We need the body-side half of a toy robot's left fist, the half that shows the thumb. Coordinates start at the centre of the wrist face: x to the knuckles, y from the fist's seam toward the body, z up across the fingers. The outer half has four fingers at a pitch of 4.9 mm that end at x 18.8, and 2.1 mm sockets, 5 deep, at x 5.3, z ±6. The arm's end wall, 3.7 mm thick, closes round the wrist with an opening 8 mm high and 5.1 deep from the seam. A moulding stub up to 0.5 mm high stands on that wall at z 6.2, y 3.4, and is 2 mm wide. An accessory grip of 4 x 7 mm passes through along z at x 11.3, centred on the seam, with its 7 mm along y. The thigh leaves 13 mm from the seam. A child may pull the fist sideways with 69 N. The quantity is 100,000 a year.

The thumb lies across the upper fingers, so this half is handed and needs a mould of its own. I use ABS, which cements to the outer half.

The thumb stands 10.6 mm from the seam and the fingers 9.1, so it reads as a separate finger. The hollow behind stays 7 mm deep, which leaves 3.6 mm of plastic or more under the thumb; a sink mark there is possible and I accept it on the side that faces the body. Two 2 mm pegs stand 3 mm past the seam and line up the halves while the cement sets. The stub at the wrist is 8 mm high and 5 deep, with a flange 10.8 mm high that the arm traps. A notch 0.6 mm deep in the wrist face clears the moulding stub on the arm, so the fist sits flat. Half the accessory's hole, 3.7 mm deep, is left open at the seam.

CAD program (CadQuery, mm):

```python
"""Left fist inner. Here y points away from the body, against the brief's: this half lies at negative y, and its pegs stand at positive y."""

import math
import cadquery as cq

WALL = 1.5
DRAFT = 1
SHUT_OFF = 3  # draft where a mould's core shuts on its cavity
GATE_ROOM = 0.6  # for the vestige of a gate, which stands up to 0.5 proud
PLAY = 0.1
PALM = [(0, -9, 9, 7.8, 3.5), (3, -9.4, 9.4, 8.4, 3.5), (8, -9.4, 9.4, 8.4, 3.5)]
THUMB = [(1, -1, 8, 9, 3), (5, -1, 9, 10.6, 3), (9.5, 1, 8.8, 10.6, 3), (11.5, 3.5, 7.5, 8, 2.5)]
TRIM_PEG_D = 2
FIST_Y = 3.4
FINGERS, FINGER_PITCH = 4, 4.9
FIST_L, FIST_DEEP = 18.8, 9.1
GRIP = (11.3, 4.6, 7.4)  # the hole through the fist: from the wrist, length, width
STUB = (3.9, 4, 5, 5.4)  # length, half height, depth, half height of the flange
WRIST_GATE = (6.2, 2, 1)  # the arm shells' gates on the wrist: height over the fist's middle, width, depth
FIST_PEGS = [(5.3, -6), (5.3, 6)]


def arch(z, x0, x1, deep, n, past=0.0, spans=14):
    """Half a section at height z: from x0 to x1 on the parting, deep toward negative y. n: 2 an ellipse, 6 nearly square."""
    middle, half = (x0 + x1) / 2, (x1 - x0) / 2
    lean = min(math.tan(math.radians(1.3 * DRAFT)) * deep, 0.6 * half)
    turns = [k * math.pi / 400 for k in range(401)]
    rise = [abs(math.sin(t)) ** (2 / n) if 0 < k < 400 else 0 for k, t in enumerate(turns)]
    fine = [
        cq.Vector(middle + (half - lean * r) * math.copysign(abs(math.cos(t)) ** (2 / n), math.cos(t)), past - (deep + past) * r, z)
        for t, r in zip(turns, rise)
    ]
    run = [0]
    for a, b in zip(fine, fine[1:]):
        run.append(run[-1] + (b - a).Length)
    points = [fine[0]]
    for k in range(1, spans):
        s = run[-1] * k / spans
        i = sum(r <= s for r in run) - 1
        points.append(fine[i] + (fine[i + 1] - fine[i]) * ((s - run[i]) / (run[i + 1] - run[i])))
    points.append(fine[-1])
    ways = [cq.Vector(-lean, way * deep, 0).normalized() * (run[-1] / spans) for way in (-1, 1)]
    curve = cq.Edge.makeSpline(points, tangents=ways, parameters=list(range(spans + 1)), scale=False)
    return cq.Wire.assembleEdges([curve, cq.Edge.makeLine(points[-1], points[0])])


def even(rows):
    """Rows at even steps, on curves that pass through the given ones without overshoot."""
    steps = [math.hypot(b[0] - a[0], max(abs(v - u) for u, v in zip(a[1:4], b[1:4]))) for a, b in zip(rows, rows[1:])]
    rates = [[(v - u) / h for u, v in zip(a, b)] for a, b, h in zip(rows, rows[1:], steps)]
    slopes = [rates[0], *([2 * p * q / (p + q) if p * q > 0 else 0 for p, q in zip(a, b)] for a, b in zip(rates, rates[1:])), rates[-1]]
    count = 2 * len(rows) - 1
    for i in range(count):
        s, k = i * sum(steps) / (count - 1), 0
        while k < len(steps) - 1 and s > steps[k]:
            s, k = s - steps[k], k + 1
        t, h = s / steps[k], steps[k]
        ends = zip(rows[k], rows[k + 1], slopes[k], slopes[k + 1])
        yield [(1 + 2 * t) * (1 - t) ** 2 * a + t * (1 - t) ** 2 * h * p + t * t * (3 - 2 * t) * b + t * t * (t - 1) * h * q for a, b, p, q in ends]


def body(rows):
    """The half of a sculpted body, lofted along z."""
    return cq.Solid.makeLoft([arch(*row) for row in even(rows)])


def lying(shape):
    """A body turned so that its rows run along x and their widths along z."""
    return shape.mirror(cq.Vector(1, 0, -1))


def frame(x0, x1, z0, z1):
    return [(x0, z0), (x1, z0), (x1, z1), (x0, z1)]


def outline(points, y=0.0, grow=0.0):
    """A closed wire at y through the points (x, z), moved out by grow."""
    spots = [cq.Vector(x, y, z) for x, z in points]
    legs = [(b - a).normalized() for a, b in zip(spots, spots[1:] + spots[:1])]
    way = math.copysign(1, sum(a.x * b.z - b.x * a.z for a, b in zip(spots, spots[1:] + spots[:1])))
    moved = [p + cq.Vector(a.z + b.z, 0, -a.x - b.x) * (way * grow / (1 + a.dot(b))) for p, a, b in zip(spots, legs[-1:] + legs, legs)]
    return cq.Wire.makePolygon(moved, close=True)


def prism(points, start=-1.0, end=48.0, true=0.0, draft=DRAFT, grow=0.0):
    """An outline drawn out toward negative y, from depth start to end. It is true to size at depth true, and narrows outward by draft."""
    return cq.Solid.makeLoft([outline(points, -d, grow - (d - true) * math.tan(math.radians(draft))) for d in (start, end)], True)


def post(x, z, start, end, d, draft=DRAFT):
    """A round post along y, d across at depth start, that narrows toward depth end by draft."""
    length = abs(end - start)
    return cq.Solid.makeCone(
        d / 2, d / 2 - length * math.tan(math.radians(draft)), length, cq.Vector(x, -start, z), cq.Vector(0, start - end, 0)
    )


def finger(z):
    return (
        cq.Workplane("XY")
        .add(arch(z - FINGER_PITCH / 2 - 0.25, 3, FIST_L, FIST_DEEP, 3.5))
        .toPending()
        .extrude(FINGER_PITCH + 0.5)
        .edges("%BSPLINE")
        .fillet(1.9)
    )


def fist_skin():
    long, half, deep, flange = STUB
    stub = [(2, -half), (2, half), (-long, half), (-long, flange), (-long - 1.4, flange), (-long - 1.4, -flange), (-long, -flange), (-long, -half)]
    high = FINGERS * FINGER_PITCH / 2 + 0.15
    fingers = [finger(FINGER_PITCH * (k - (FINGERS - 1) / 2)).val() for k in range(FINGERS)]
    return (
        cq.Workplane("XY")
        .newObject(fingers)
        .combine()
        .union(lying(body(PALM)))
        .union(lying(body(THUMB)))
        .intersect(prism(frame(PLAY, 30, -high, high)))
        .union(prism(stub, 0, deep))
    )


def fist_hollow():
    long, half, deep, _ = STUB
    at, length, width = GRIP
    high = FINGERS * FINGER_PITCH / 2
    hollow = (
        cq.Workplane("XY")
        .add(arch(-high, 2, FIST_L - 2.1, FIST_DEEP - 2.1, 3.2, 0.3))
        .toPending()
        .extrude(2 * high)
        .intersect(prism(frame(0, 30, 1.8 - high, high - 1.8)))
        .union(prism(frame(-long, 6, WALL - half, half - WALL), -0.3, deep - WALL))
    )
    for x, z in FIST_PEGS:
        hollow = hollow.cut(post(x, z, -1, 12, 4.2, -DRAFT))
    hollow = hollow.union(prism(frame(at - length / 2, at + length / 2, -high - 1, high + 1), -0.3, width / 2, width / 4, SHUT_OFF))
    z, wide, far = WRIST_GATE
    floor = FIST_Y + far + 0.4
    return hollow.union(prism(frame(0, GATE_ROOM, z - wide / 2, z + wide / 2), -0.3, floor, floor, SHUT_OFF, PLAY))  # room for the arm's gates


def make_left_fist_inner():
    shell = fist_skin().cut(fist_hollow())
    # the pegs stand beyond the parting, and locate a pair of shells that are cemented together
    for x, z in FIST_PEGS:
        shell = shell.union(post(x, z, 0, -3, TRIM_PEG_D))
    return shell


result = make_left_fist_inner()
```
